Oil at 40 bar has to pass from a track motor's brake port to the accumulator that keeps the track tight. Both are bolted to the same frame, so they don't move against each other. The line lies beside the track, where branches and stones strike it.

Datum: the mouth of the motor's union.
- Both unions point straight up and take a 10 mm tube, 12 mm deep, with a cutting ring and an M16 × 1.5 nut.
- The accumulator's union is 238 mm forward and 77 mm higher, in the same upright plane.
- The accumulator's body, 48 mm thick, lies in that plane too. Its axis runs from 40 mm forward and 7 mm up to 255 mm forward and 40 mm up.
- As the track runs out, the line passes under the bumper's lower edge, which is 129 mm up at 218 mm forward.
- With the track drawn in, a 19 mm hose in a spiral guard runs beside the line, its middle 15 mm inboard and 125 mm up. At 156 mm forward it slides through a hoop of 8 mm bar, whose rounded lower corner has an outside radius of 20 mm about a point 18 mm inboard and 123 mm up.
- The line must come off with a spanner.
- 240 a year.

The ends don't move against each other, so a steel pipe can replace a hose, and branches won't tear it. Hydraulic tube of 10 × 1.5 mm in mild steel fits the unions. The pressure hardly matters: 4 N/mm² × 7 / (2 × 1.5) = 9 N/mm² in the wall.

Both unions face up, so the pipe leaves one, turns over and drops into the other. Two bends in one plane do this, both at 20 mm radius, so one bending tool serves. The long middle leg slopes down toward the motor and passes more than 20 mm above the accumulator.

At the accumulator the straight end is 31 mm long, because a cutting ring needs about two nut lengths of straight pipe, 2 × 15.5 = 31 mm. A bend right above the nut would keep the pipe lower, but would leave only 15 mm: 12 mm inside the union and 3 mm for the nut's cap. With 16 mm missing, the joint might not tighten or seal. So the upper corner is at z = 338 in the program. The pipe's top lies 121 mm up, 8 mm under the bumper's edge and about 5 mm from the hoop. The hose comes within 3 mm and may touch, which its spiral guard takes. This joint must still be tried before release. The motor end has 48 mm of straight pipe. Zinc plating protects the outside. Since the pipe is flat, it isn't handed.

The part in CadQuery (millimetres):

```python
"""Charge pipe. y points forward and z up; the mouth of the motor's union is at (0, -620, 215)."""

import cadquery as cq


def seat(point, way):
    """The plane through a point, with its normal along way."""
    return cq.Plane(origin=point, normal=way)


def bent_tube(points, d, wall, radius):
    path = cq.Wire.makePolygon([cq.Vector(*p) for p in points]).fillet(radius)
    return (
        cq.Workplane(seat(points[0], cq.Vector(*points[1]) - cq.Vector(*points[0])))
        .circle(d / 2)
        .circle(d / 2 - wall)
        .sweep(path)
    )


CARCASS = 20
TREAD = 20
TRACK_INSIDE = CARCASS + TREAD
SPROCKET_R = 106
SPROCKET = (-620, TRACK_INSIDE + SPROCKET_R)
PIPE_D = 10
PIPE_WALL = 1.5
PIPE_R = 20
PIPE = [(0, -382, 280), (0, -382, 338), (0, SPROCKET[0], 266), (0, SPROCKET[0], 203)]  # the first 31 mm stay straight for the cutting ring

result = bent_tube(PIPE, PIPE_D, PIPE_WALL, PIPE_R)
```
